Design the hub that carries a strain wave reducer's oval cam on its motor shaft.
- Heights are from the motor's flange face. The shaft is 19 mm, ends at 35, and has a 6 mm key from 7 to 32. The motor's pilot rises to 3.
- The cam's bore is 38.6 mm, from 21 to 34.9. It must float 0.3 mm each way and centre itself.
- An Oldham ring drives it: 58 across, bore 38.6, from 17 to 21. Two lugs hang 3 mm below it, 5.97 wide, between radii 22.8 and 28.7, in line with the key. Lug width scatters by a few hundredths.
- A 2 mm cap closes the top at 35, with four M3 on 30 mm at 45° to the key.
- Up to height 19 the hub turns in a 70 mm bore.
- 3.8 N m at peak, 4,800 rpm, in grease.

The cam has to float, so the hub must fit the shaft closely and leave the cam free. I turn it from C45, with a 19 mm bore and a keyway through its full length.

The boss is 38 mm across in the cam's 38.6 bore, which gives the 0.3 mm each way. It ends flush with the shaft at 35, so one cap can lie on both.

Below the Oldham ring stands a flange 58 across and 5 thick. Its two slots are 6.04 mm wide. That leaves 0.07 mm of play on a 5.97 lug: enough for the scatter, and no more, because this play shows up as backlash. The slots run right through the flange and are open at the rim. The force on each lug is small, 3.8 / (2 x 0.0258) = 74 N.

A neck 32 across carries the bore down to height 5, 2 mm clear of the motor's pilot. The M3 holes leave 2.5 mm of wall to the boss's outside.

The model, in FreeCAD:

```python
"""Shoulder hub. z = 0 is the cam's face toward the motor, 21 mm above the motor's flange face; +z points away from the motor."""

import FreeCAD as App
import Part
from FreeCAD import Vector
from math import cos, radians, sin, tan

UP = Vector(0, 0, 1)
DOWN = Vector(0, 0, -1)
PITCH = {3: 0.5, 4: 0.7, 5: 0.8, 6: 1.0, 8: 1.25, 10: 1.5, 12: 1.75}
TAP_DRILL = {3: 2.5, 4: 3.3, 5: 4.2, 6: 5.0, 8: 6.8, 10: 8.5, 12: 10.2}
POINT_ANGLE = 140
SLIP = 0.03
LEAD_IN = 0.5

# motor shaft
shaft, key, keyway = 19, 6, 12.3

# hub
boss = 38
web = 14  # the cam's thickness round the boss
flange = 58
neck, neck_l = 32, 7
pcd = 30

OLDHAM_T = 4
OLDHAM_LUG_W = 6
HUB_FLANGE_T = 5
HUB_SLOT_W = OLDHAM_LUG_W + 0.04  # room for the scatter of the bought ring's lugs


def polar(r, angle):
    return r * cos(radians(angle)), r * sin(radians(angle))


def circle_of(pcd, count, z, first=0):
    return [Vector(*polar(pcd / 2, first + 360 * k / count), z) for k in range(count)]


def disc(d, z0, z1):
    return Part.makeCylinder(d / 2, z1 - z0, Vector(0, 0, z0))


def drilled_depth(d, depth):
    """How far the drill's full diameter goes: three pitches past a blind thread."""
    return depth + 3 * PITCH[d]


def tapped_hole(mouth, d, depth):
    """The cutter for a blind tapped hole that goes down from its mouth."""
    core, end = TAP_DRILL[d] / 2, drilled_depth(d, depth)
    thread = Part.makeCylinder(d / 2, depth, mouth, DOWN)
    drilled = Part.makeCylinder(core, end - depth, mouth + DOWN * depth, DOWN)
    tip = Part.makeCone(core, 0, core / tan(radians(POINT_ANGLE / 2)), mouth + DOWN * end, DOWN)
    return thread.multiFuse([drilled, tip])


def keyed_bore(z0, z1):
    """H7 on the motor's shaft, with a keyway to DIN 6885 toward +x."""
    lead = Part.makeCone(shaft / 2 + LEAD_IN, shaft / 2, LEAD_IN, Vector(0, 0, z0))
    width = key + SLIP
    slot = Part.makeBox(keyway, width, z1 - z0, Vector(0, -width / 2, z0))
    return disc(shaft, z0, z1).multiFuse([lead, slot])


def lug_root():
    """The smallest radius that the Oldham ring's lugs reach as the ring floats."""
    return boss / 2 + 0.5 + OLDHAM_LUG_W / 2


def oldham_slots(z, depth, width=OLDHAM_LUG_W):
    """Two slots in line, in which a pair of the ring's lugs slides."""
    start, end, w = lug_root(), flange / 2, width / 2
    a, b = Vector(start, -w, z), Vector(end, -w, z)
    c, d = Vector(end, w, z), Vector(start, w, z)
    wire = Part.Wire([
        Part.LineSegment(a, b).toShape(),
        Part.Arc(b, Vector(end + w, 0, z), c).toShape(),
        Part.LineSegment(c, d).toShape(),
        Part.Arc(d, Vector(start - w, 0, z), a).toShape(),
    ])
    slot = Part.Face(wire).extrude(UP * depth)
    return [slot, slot.rotated(Vector(0, 0, 0), UP, 180)]


r, face = boss / 2, -OLDHAM_T
back, end = face - HUB_FLANGE_T, face - HUB_FLANGE_T - neck_l

part = disc(neck, end, back).multiFuse([
    disc(flange, back, face),
    disc(boss, face, web - LEAD_IN),
    Part.makeCone(r, r - LEAD_IN, LEAD_IN, Vector(0, 0, web - LEAD_IN)),
]).removeSplitter()
part = part.cut(oldham_slots(back, HUB_FLANGE_T, HUB_SLOT_W))
part = part.cut(keyed_bore(end, web))

# cap screws
part = part.cut([tapped_hole(mouth, 3, 8) for mouth in circle_of(pcd, 4, web, 45)])

result = part.removeSplitter()
Part.show(result)
```
